Two of our three lifting screws are driven by chain only. On each of them something has to fill the shaft between the sprocket and the screw's bearing, so that one nut can clamp the stack.

The shaft is 12 mm in diameter. From the sprocket hub's upper face (zero, hub 28 mm across) to the bearing's inner ring is 21 mm. That ring is 22 mm across with a 15 mm bore, and the stationary outer ring begins just beyond it. The sprocket's parallel key, 4 mm wide, runs on past zero by 17 mm and stands 1.6 mm proud of the shaft. From 15 mm upward the part turns inside a fixed 29 mm hole.

The nut clamps with up to 5 kN. The sprocket passes its torque straight into the shaft. Greased, enclosed, 180 rpm; 400 pieces a year.

This is a spacer under pure compression, so a plain turned sleeve of C45 does the job: 12 mm bore, 20 mm outside, 21 mm long. The outside stays within the bearing's 22 mm inner ring, so the sleeve can't rub on the outer ring, and it runs with 4.5 mm of clearance in the 29 mm hole.

The key sticks out past the sprocket, so the bore has a 4 mm keyway, 1.8 mm deep. It goes through the full length because a broach needs a way out, and the sleeve can then go on either way round.

All four rims have 0.5 mm chamfers. They leave end faces of about 145 mm². The bearing's ring has a wider bore and touches only about half of that, so 5 kN makes 65 MPa there. Length and squareness of the two faces matter most, since the nut pulls the bearing square through them.

CAD program (CadQuery, mm):

```python
"""Sprocket sleeve. It fills the shaft between sprocket and bearing on each screw that is driven by chain only."""

import cadquery as cq

LEAD_IN = 0.5
THRUST_Z = 34
GEAR_Z = 13
GEAR_BORE = 12
GEAR_HUB = (20, 8)
KEYS = {GEAR_BORE: (4, 1.8, 4)}  # DIN 6885: width, depth in the hub, height


def keyway(bore, length):
    width, depth, _ = KEYS[bore]
    return cq.Workplane("XY").box(bore / 2 + depth, width, length, centered=(False, True, False))


sleeve = (
    cq.Workplane("XY")
    .circle(GEAR_HUB[0] / 2)
    .circle(GEAR_BORE / 2)
    .extrude(THRUST_Z - GEAR_Z)
    .edges("%CIRCLE")
    .chamfer(LEAD_IN)
    .cut(keyway(GEAR_BORE, THRUST_Z - GEAR_Z))
)

result = sleeve
```
